- A lid that closes a servo's pocket under a drone's wing and carries the servo. One kind should serve both wings; 400 a year.
- Datum: x along the hinge, y across it, z into the wing, from the lid's inner face; mm.
- Pocket: 46.6 × 60.6, from x −25.3 to 21.3. Its floor is flat and the wing's skin curved, so it is 1.9 deep at the inboard front corner and 0.7 at the outboard rear one. Beyond it a well for the servo, from x −23 to 19 and y ±21.5, reaches up to z 14. Four pilot holes for 2.2 screws at x −20 and 16, y ±26.
- The servo lies on its side, 29 long in y and 13 high. Its ears bear at x 0, with screw holes at y ±17.5, z 6.5.
- Its output lies at y 7.5 on one wing and −7.5 on the other.
- The 2 thick arm, centred at x 13.5, reaches out through the lid and swings 45° each way.
- Stall: 0.55 N m, a pull along y on the 18 arm, at x 8.5: 31 N with the arm in the middle, 43 N at 45°.
- The outside is in the airstream and rain; up to 60 °C in storage.

Because the output sits off-centre and changes sides, everything on the lid is symmetrical about y 0. Turned round, the same piece fits the other wing.

The lid is a plate of 46 × 60 × 1.6 mm. It is flat and the wing's skin curved: along its front edge it lies within 0.3 mm of flush, and at the outboard rear corner it stands 0.9 mm proud. A slot 46 mm long and 3.6 mm wide lets the arm swing at either place, with 0.8 mm beside it.

Two posts, 6 × 5.4 mm and 9.6 mm high, take the ears' screws in 1.7 mm pilot holes. At stall each post gets up to 21.5 N along y, 6.5 mm above the plate: 140 N mm on a section modulus of 29 mm³ is 4.8 MPa. The servo's torque and the pull's offset from the ears add about 3 MPa. This pulls the printed layers apart, so the stress is kept low, and a 3 mm high rib braces each post's foot.

PETG printed from filament is cheap for a plain piece like this and stands 60 °C. The outer face lies on the bed, which makes it smooth, and the posts grow upright without support.

The model, in CadQuery:

```python
"""Servo holder. The pocket's lid, with two posts for the servo's ears. Turned round, it fits the other wing."""

import cadquery as cq

PLAY = 0.3  # gap between each end of the servo and its post
SIDES = (1, -1)  # toward +y, toward -y
SERVO_L = 29
SERVO_W = 13
EAR_PITCH = 35
ARM_AT = 12.5
ARM_T = 2
HOLDER_X, HOLDER_W, HOLDER_T = (-25, 21), 60, 1.6
HOLDER_SCREWS = [(x, y) for x in (-20, 16) for y in (-26, 26)]
ARM_SLOT = (46, 3.6)  # with room for trim
PILOT_HOLE = 1.7
TAPPING_CLEAR = 2.5
UP = (True, True, False)

holder = (
    cq.Workplane("XY")
    .center(sum(HOLDER_X) / 2, 0)
    .rect(HOLDER_X[1] - HOLDER_X[0], HOLDER_W)
    .extrude(-HOLDER_T)
    .edges("|Z")
    .fillet(2)
)
arm_slot = (
    cq.Workplane("XY")
    .center(ARM_AT + ARM_T / 2, 0)
    .slot2D(*ARM_SLOT, angle=90)
    .extrude(HOLDER_T, both=True)
)
holder = (
    holder.cut(arm_slot)
    .copyWorkplane(cq.Workplane("XY"))
    .pushPoints(HOLDER_SCREWS)
    .hole(TAPPING_CLEAR)
)

posts = (
    cq.Workplane("XY")
    .pushPoints([(-3, side * EAR_PITCH / 2) for side in SIDES])
    .box(6, EAR_PITCH - SERVO_L - 2 * PLAY, SERVO_W / 2 + 3.1, centered=UP)
)
# ribs that brace the posts
ribs = (
    cq.Workplane("XY")
    .pushPoints([(-13, side * (SERVO_L / 2 + PLAY + 0.9)) for side in SIDES])
    .box(18, 1.8, 3, centered=UP)
)

result = (
    holder.union(posts)
    .union(ribs)
    .copyWorkplane(cq.Workplane("YZ"))
    .pushPoints([(side * EAR_PITCH / 2, SERVO_W / 2) for side in SIDES])
    .hole(PILOT_HOLE)
)
```
